Four of these join the wing of a five-seat aircraft to its cabin, 200 a year. Each stands on a roof beam, 40 mm wide and 60 deep, and is held by one M16 bolt from below, 90 mm long with a 3 mm washer under its head. Call the point where the bolt's axis meets the beam's top the datum. The face of the spar's upright web is 16 mm from that axis, and is flat and free for fastening from about 50 to 200 mm above the datum. At the front spar, screws come through 7 mm of web and plate; at the rear, through 15 mm. Normal hover pulls 11 kN on a front fitting. The worst case is a landing on one skid, with 128 kN on a rear one.

One strong bolt has to become many small ones, because the web is thin. A plain block does it: 32 by 70 mm and 189 high, sawn from 7075-T6 bar, drilled and tapped in a jig, and anodised. It has the bolt on its middle line, so the same piece serves all four places.

The M16 reaches 90 - 63 = 27 mm into the block. Counting only half the thread's cylinder, 128 kN shears it at 189 MPa, which 7075 bears. The thread is 35 mm deep, so the bolt can't bottom.

Eight M10 in four rows, 70 to 175 mm up, share the load at 16 kN each. The tall pattern also resists the tipping that comes from the bolt standing off the web. The M10 threads go right through, so M10 × 35 screws suit both the thin and the thick stack.

The model, in CadQuery:

```python
"""Wing fitting."""

import cadquery as cq

HARDPOINT = (32, 70)
HARDPOINT_ROWS, HARDPOINT_SCREW_Y, HARDPOINT_EDGE = (70, 105, 140, 175), 20, 14  # the screws' heights above the block's foot, which stands on the beam
TAP_DRILL = {3: 2.5, 4: 3.3, 5: 4.2, 6: 5, 8: 6.8, 10: 8.5, 12: 10.2, 16: 14}

lug_screws = [(way * HARDPOINT_SCREW_Y, z) for z in HARDPOINT_ROWS for way in (-1, 1)]
hardpoint_height = HARDPOINT_ROWS[-1] + HARDPOINT_EDGE

hardpoint = (
    cq.Workplane("XY")
    .box(*HARDPOINT, hardpoint_height, centered=(True, True, False))
    .cut(cq.Workplane("XY").circle(16 / 2).extrude(35))
    .cut(cq.Workplane("XY").circle(TAP_DRILL[16] / 2).extrude(44))
    .cut(
        cq.Workplane("YZ", origin=(-HARDPOINT[0] / 2, 0, 0))
        .pushPoints(lug_screws)
        .circle(10 / 2)
        .extrude(HARDPOINT[0])
    )
)

result = hardpoint
```
